This part joins a 60 kg rebated door to its hinge pin, is screwed into a routed recess in the door's edge, and must suit either hand when turned over; 200,000 a year are needed, for indoor use in plain view. Measured from the door's edge, the lip stands out 13 mm and the pin's axis 23.5 mm, 1.25 mm behind the lip's back; the edge is 45 mm deep, the cutter 20 mm, and the four 4.5 mm screws have 9 mm heads that must sit flush. Two 15 mm knuckles, at most 110 mm over their ends, leave 52 mm between them for the frame's 15 mm knuckle, and each takes a 19.5 mm long liner with a 10.1 mm press seat from the gap and a 4 mm cap stem from outside, while one knuckle may carry 590 N along the pin and both share 210 N across it.

One strip of 2.5 mm DC01 can be plate, leg and both knuckles, so a progressive die makes the leaf without welding or machining, and satin nickel covers it. Rolled to 15 mm outside, this sheet leaves the 10 mm bore that the liners grip. It also leaves a 0.7 mm land under the 10 mm countersinks.

The leg lies against the lip, so the pin's axis falls on its middle. A plain curl would miss that by 6.25 mm; a 58 degree crank before the 318 degree curl corrects it, and starts 14.7 mm out, past the lip. Liner and stem need 23.5 mm, so each knuckle is 24 mm long and the leaf 100 mm high.

Between the knuckles the leg stops 13.5 mm out, 2.5 mm clear of the frame knuckle. The notch corners have a 1.25 mm radius, which ends where the crank begins; they are the most stressed spot. The plate's free corners follow the cutter at 10 mm, and the screws stand in two staggered rows.

The model, in FreeCAD:

```python
"""Leaf. Origin at mid-height, where the inner faces of plate and leg meet."""

from math import cos, radians, sin
import FreeCAD as App
import Part
from FreeCAD import Vector

SHEET = 2.5
HEIGHT = 100
PLATE_W = 38  # free edge to the leg's inner face
CORNER_R = 10  # suits the recess of a 20 mm router cutter
BEND_R = 1.25
LEG_W = 13.5  # plate face to the leg's edge between the knuckles
NOTCH_R = 1.25
REACH = 23.5  # plate face to the pin's axis
KNUCKLE_D = 15
KNUCKLE_L = 24  # leaves room for a 50 mm frame knuckle between the liners' 0.8 mm flanges
CRANK = 58  # degrees; sets the knuckle in line with the leg
CURL = 318  # degrees; the seam lies against the leg
HOLE_D = 6.4
SINK_D = 10  # 90 degree seat for a 4.5 or 5 mm countersunk wood screw
HOLE_PAIRS = [(9.5, 81), (22.5, 37.5)]  # from the free edge, spacing
BEND_MID_R = BEND_R + SHEET / 2
CURL_MID_R = (KNUCKLE_D - SHEET) / 2
CRANK_FLAT = ((BEND_MID_R + CURL_MID_R) * cos(radians(CRANK)) - BEND_MID_R) / sin(radians(CRANK))
CRANK_AT = REACH - (BEND_MID_R + CURL_MID_R) * sin(radians(CRANK)) - CRANK_FLAT * cos(radians(CRANK))
GAP = HEIGHT - 2 * KNUCKLE_L
HOLES = [(edge, side * spacing / 2) for edge, spacing in HOLE_PAIRS for side in (-1, 1)]
AXIS_X = SHEET / 2

# Centres of the arcs
BEND_C = Vector(-BEND_R, -BEND_R, 0)
CRANK_C = Vector(SHEET + BEND_R, -CRANK_AT, 0)
KNUCKLE_C = Vector(AXIS_X, -REACH, 0)


def polar(center, radius, angle):
    """Point at an angle in degrees on a circle."""
    return center + Vector(radius * cos(radians(angle)), radius * sin(radians(angle)), 0)


outer_r = BEND_R + SHEET
knuckle_r = KNUCKLE_D / 2
bore_r = knuckle_r - SHEET
seam = CRANK - CURL

points = [
    Vector(-PLATE_W, SHEET, 0),
    Vector(-BEND_R, SHEET, 0),
    Vector(SHEET, -BEND_R, 0),
    Vector(SHEET, -CRANK_AT, 0),
    polar(CRANK_C, BEND_R, 180 + CRANK),
    polar(KNUCKLE_C, knuckle_r, CRANK),
    polar(KNUCKLE_C, knuckle_r, seam),
    polar(KNUCKLE_C, bore_r, seam),
    polar(KNUCKLE_C, bore_r, CRANK),
    polar(CRANK_C, outer_r, 180 + CRANK),
    Vector(0, -CRANK_AT, 0),
    Vector(0, -BEND_R, 0),
    Vector(-BEND_R, 0, 0),
    Vector(-PLATE_W, 0, 0),
]
# Midpoints of the arcs, by the index of their start point
arc_mids = {
    1: polar(BEND_C, outer_r, 45),
    3: polar(CRANK_C, BEND_R, 180 + CRANK / 2),
    5: polar(KNUCKLE_C, knuckle_r, CRANK - CURL / 2),
    7: polar(KNUCKLE_C, bore_r, CRANK - CURL / 2),
    9: polar(CRANK_C, outer_r, 180 + CRANK / 2),
    11: polar(BEND_C, BEND_R, 45),
}
# The bore's arc starts after the short line across the seam
edges = []
for i, start in enumerate(points):
    end = points[(i + 1) % len(points)]
    if i in arc_mids and i != 6:
        edges.append(Part.Arc(start, arc_mids[i], end).toShape())
    else:
        edges.append(Part.LineSegment(start, end).toShape())

leaf = Part.Face(Part.Wire(edges)).extrude(Vector(0, 0, HEIGHT))
leaf.translate(Vector(0, 0, -HEIGHT / 2))
corners = [
    e for e in leaf.Edges
    if e.BoundBox.XMax < -PLATE_W + 0.01 and e.BoundBox.ZLength < 0.01
]
leaf = leaf.makeFillet(CORNER_R, corners)

# Gap for the frame part's knuckle
gap = Part.makeBox(2 * KNUCKLE_D, REACH, GAP, Vector(-KNUCKLE_D, -LEG_W - REACH, -GAP / 2))
gap = gap.makeFillet(NOTCH_R, [e for e in gap.Edges if e.BoundBox.XLength > KNUCKLE_D])
leaf = leaf.cut(gap)

for edge, z in HOLES:
    pos = Vector(edge - PLATE_W, 0, z)
    hole = Part.makeCylinder(HOLE_D / 2, 2 * SHEET, pos, Vector(0, 1, 0))
    sink = Part.makeCone(SINK_D / 2, HOLE_D / 2, (SINK_D - HOLE_D) / 2, pos, Vector(0, 1, 0))
    leaf = leaf.cut(hole.fuse(sink))

result = leaf
Part.show(result)
```
